Between a NEMA 17 motor (42.3 mm square, pilot 22 mm, M3 threads on a 31 mm square) and a pump's rear plate 36 mm in front of it, one part must align the two and hang them both from a lift. With the datum on the shaft's axis at the motor's face, the lift's plate touches on the right, 30 mm from the axis, over only the first 10 mm forward and 22 mm up and down; its M4 holes are 5 mm forward, at heights -5 and 15, its 3 mm dowel holes at -18.5 and 8. A coupling, 16 mm across, takes up to 1 mm of offset and has set screws 14.5 and 30.5 mm forward, and a sensor threaded M5 x 0.5 must watch the first from below. A user pulls sideways with 29 N at 92 mm forward. We need 1,000 a year.

This part sets the motor's line and the pump's height, so I mill it from solid 6061, 36 x 60 x 44 mm, and anodise it. A 22.1 mm bore centres the motor and houses the coupling.

The motor's screws sit at the bottom of deep counterbores, on 5 mm of metal. The 60 mm width leaves room beside the motor for three long M3 screws, 25.5 mm off the axis, which go into the pump's rear plate with the motor already on. On the right they pass at heights -13 and 3, between the lift's screws and dowels. Their 3.4 mm holes let the pump sit 0.2 mm off the axis, and the motor's pilot has 0.05 mm of play; the coupling takes both.

The pull tips the block about the front edge of the lift's plate: 29 x 82 / 5 = 480 N on two M4 screws. Their preload is several times that. Dowels keep the angle.

Two 6 mm holes from above admit the key for the coupling's screws. The sensor's threaded hole comes in from below.

The model, in build123d:

```python
"""Motor block."""

from build123d import *

UP = (0, 0, 1)
DOWN = (0, 0, -1)
FRONT = (1, 0, 0)
BACK = (-1, 0, 0)
RIGHT = (0, 1, 0)
SIDES = (-1, 1)
CUT = Mode.SUBTRACT
PITCH = {2: 0.4, 3: 0.5, 4: 0.7, 5: 0.8}
CLEAR = {3: 3.4, 4: 4.5}
PRESS = 0.02
MOTOR_HOLES = 31
PILOT_D = 22
PUMP_AT = (40, -83, 150)
CHEEK_T = 9
BLOCK = (36, 60, 44)
BLOCK_SCREWS, HANG_Z, DOWEL_Z = [(-25.5, 0), (25.5, -13), (25.5, 3)], (-5, 15), (-18.5, 8)
COUPLING_X = -34
COUPLING_L = 23
COUPLING_SCREWS = (COUPLING_X + 3.5, COUPLING_X + COUPLING_L - 3.5)
MOTOR_X = -CHEEK_T - BLOCK[0]
HANG_X = PUMP_AT[0] + MOTOR_X + 5


def at(way, points):
    """Places whose z axis points that way."""
    return [Plane(p, x_dir=UP if way[2] == 0 else FRONT, z_dir=way).location for p in points]


def square(pitch, x=0, y=0):
    return [(x + i * pitch / 2, y + j * pitch / 2) for i in SIDES for j in SIDES]


def both(size):
    return -size / 2, size / 2


def slab(x, y, z, r=0, taper=0, mode=Mode.ADD):
    """A block between the given limits, with upright corners of radius r; it narrows from z[0] to z[1] by taper."""
    face = Face.make_rect(x[1] - x[0], y[1] - y[0], Plane((sum(x) / 2, sum(y) / 2, z[0]), FRONT, UP if z[1] > z[0] else DOWN))
    extrude(face.fillet_2d(r, face.vertices()) if r else face, abs(z[1] - z[0]), taper=taper, mode=mode)


def rod(d, z, d_end=None, mode=Mode.ADD):
    """A cylinder or cone from z[0] to z[1] at the open locations."""
    with Locations(at(UP if z[1] > z[0] else DOWN, [(0, 0, z[0])])):
        if d_end:
            Cone(d / 2, d_end / 2, abs(z[1] - z[0]), align=(Align.CENTER, Align.CENTER, Align.MIN), mode=mode)
        else:
            Cylinder(d / 2, abs(z[1] - z[0]), align=(Align.CENTER, Align.CENTER, Align.MIN), mode=mode)


def holes(places, d, depth):
    with Locations(places):
        rod(d, (0, -depth), mode=CUT)


def tapped(places, d, depth):
    """Blind threads, with the tap drill's hole under them."""
    holes(places, d, depth)
    holes(places, d - PITCH[d], depth + 3 * PITCH[d])


def dowelled(places):
    """Blind seats for pressed dowels 3 x 10, with the drill's hole under them."""
    holes(places, 3 - PRESS, 5)
    holes(places, 2.7, 6.5)


def counterbored(places, d, depth, sink):
    holes(places, CLEAR[d], depth)
    holes(places, 2 * d, sink)


with BuildPart() as block:
    slab((0, BLOCK[0]), both(BLOCK[1]), both(BLOCK[2]))
    holes(at(BACK, [(0, 0, 0)]), PILOT_D + 0.1, BLOCK[0])
    counterbored(at(FRONT, [(BLOCK[0], y, z) for y, z in square(MOTOR_HOLES)]), 3, BLOCK[0], BLOCK[0] - 5)
    counterbored(at(BACK, [(0, y, z) for y, z in BLOCK_SCREWS]), 3, BLOCK[0], 1)
    tapped(at(RIGHT, [(HANG_X - PUMP_AT[0] - MOTOR_X, BLOCK[1] / 2, z) for z in HANG_Z]), 4, 7)
    holes([(x - MOTOR_X, 0, BLOCK[2] / 2) for x in COUPLING_SCREWS], 6, BLOCK[2] / 2)  # for the coupling's key
    holes(at(DOWN, [(COUPLING_SCREWS[0] - MOTOR_X, 0, -BLOCK[2] / 2)]), 5, BLOCK[2] / 2)  # the sensor's thread, M5 x 0.5
    dowelled(at(RIGHT, [(HANG_X - PUMP_AT[0] - MOTOR_X, BLOCK[1] / 2, z) for z in DOWEL_Z]))

result = block.part
```
